Two of these short shafts in each robot wrist, 3,000 a year, carry the last axis's drive from a mitre gear to a spur gear, with up to 20 N m at 2,650 rpm in grease. Distances run along the shaft from the mitre pair's apex: the mitre gear, with 20 teeth of module 2 and a 9 mm face, has a keyed 12 mm bore and its back at 29.5 mm, followed by a 0.5 mm shim; two ball bearings, 17 × 47 × 14, lie at 37 to 51 and 55 to 69 mm; the spur gear, with a keyed 15 mm bore, chamfered 0.5 mm, and 56 mm pitch diameter, lies at 80 to 94 mm. The mating mitre gear's shaft comes within 15 mm of the apex, and the inner rings must sit tight.

Gears at both ends and bearings between them call for a shaft that is thickest in the middle, so everything slides on from its own end. It is 79 mm long, from 15 to 94 mm, turned from 42CrMo4.

A 22 mm collar fills the 4 mm between the bearings, and each is pressed against it from its side. Their seats are 17.01 mm for a tight inner ring. The step from 12 to 17 mm at 30 mm backs the shim, which sets the mitre mesh, and the step from 17 to 15.01 mm at 80 mm places the spur gear. The corner at 30 mm has an undercut 1.5 mm wide and 0.2 mm deep, because the radius that the grinding wheel leaves in a plain corner would hold the close-fitting shim off its step. At 80 mm a 0.5 mm chamfer on the shaft, like the gear's, would leave them a ring only 0.015 mm wide to meet on; the shaft's chamfer there is 0.2 mm, which makes the ring 0.3 mm wide, enough for a spur gear, which has no thrust.

The 12 mm end is the weakest. Even the 9.5 mm core beside its keyseat sees only 20,000 / 168 mm³ = 119 N/mm² in shear. The mitre teeth, whose middle lies 16.8 mm from the apex and from the shaft's axis, also bend it with 20,000 / 16.8 = 1,190 N: at the keyseat's end, 11.4 mm further on, that gives 1,190 × 11.4 / 84 mm³ = 162 N/mm². Together they make √(162² + 3 × 119²) = 262 N/mm², about a third of the 750 N/mm² at which quenched and tempered 42CrMo4 yields. But the bending reverses at every turn, so fatigue counts more, above all at the undercut, 11.6 mm thick and up to 13.2 mm from the teeth's middle. There bending gives 1,190 × 13.2 / 153 mm³ = 103 N/mm² and torsion 20,000 / 306 mm³ = 65 N/mm², together √(103² + 3 × 65²) = 153 N/mm². Even three times that, for the notches of undercut and keyseat, is 459 N/mm², below the 500 or so that this steel bears in reversed bending. Both keyseats are 12 mm long, 4 and 5 mm wide. All seats are ground in one holding, so gears and bearings run true to each other.

The model, in CadQuery:

```python
"""Cross shaft. z runs along it from its mitre end, which lies 15 mm from the apex."""

import cadquery as cq

KEY = {12: (4, 2.5), 15: (5, 3)}                # width and depth of the keyseat, by shaft diameter
LEAD = 0.5                                      # lead-in chamfers
K5 = 0.01
MITRE_BORE, MITRE_SEAT = 12, 29.5 + 0.5
SPUR_Y = 80
SPUR_W = 14
CROSS_START = 15
CROSS_KEY = 12
UNDERCUT = (1.5, 0.2)                           # width and depth; it keeps the grinding wheel's radius clear of the shim
STEP_LEAD = 0.2                                 # the chamfer at the spur gear's step, small so that the gear has a ring to meet
CROSS_SHAFT = [(MITRE_BORE, MITRE_SEAT - CROSS_START - UNDERCUT[0]), (MITRE_BORE - 2 * UNDERCUT[1], MITRE_SEAT - CROSS_START), (17 + K5, 36), (22, 40),
               (17 + K5, SPUR_Y - CROSS_START), (15 + K5, SPUR_Y + SPUR_W - CROSS_START)]


def contour(steps, lead=LEAD):
    """The points (r, z) of turned steps (diameter, up to z), with every outer corner chamfered."""
    points = []
    for k, (d, end) in enumerate(steps):
        r, start = d / 2, steps[k - 1][1] if k else 0
        proud = lambda j: not 0 <= j < len(steps) or d - steps[j][0] > 2 * LEAD
        points += [(r - lead, start), (r, start + lead)] if proud(k - 1) else [(r, start)]
        points += [(r, end - lead), (r - lead, end)] if proud(k + 1) else [(r, end)]
    return points


def keyseat(d, z, length):
    width, deep = KEY[d]
    return (
        cq.Workplane("YZ", origin=(d / 2 - deep, 0, z))
        .slot2D(length, width, 90)
        .extrude(deep + 1)
    )


CROSS_KEYS = {"Mitre key": (MITRE_BORE, 7.25), "Cross key": (15, CROSS_SHAFT[-1][1] - 7.25)}

# The usual chamfers, but for the small one at the spur gear's step
OUTLINE = [small if abs(small[1] - (SPUR_Y - CROSS_START)) < LEAD else usual
           for usual, small in zip(contour(CROSS_SHAFT), contour(CROSS_SHAFT, lead=STEP_LEAD))]

shaft = (
    cq.Workplane("XZ")
    .polyline([*OUTLINE, (0, CROSS_SHAFT[-1][1]), (0, 0)])
    .close()
    .revolve(360, (0, 0, 0), (0, 1, 0))
)
for d, z in CROSS_KEYS.values():
    shaft = shaft.cut(keyseat(d, z, CROSS_KEY))

result = shaft
```
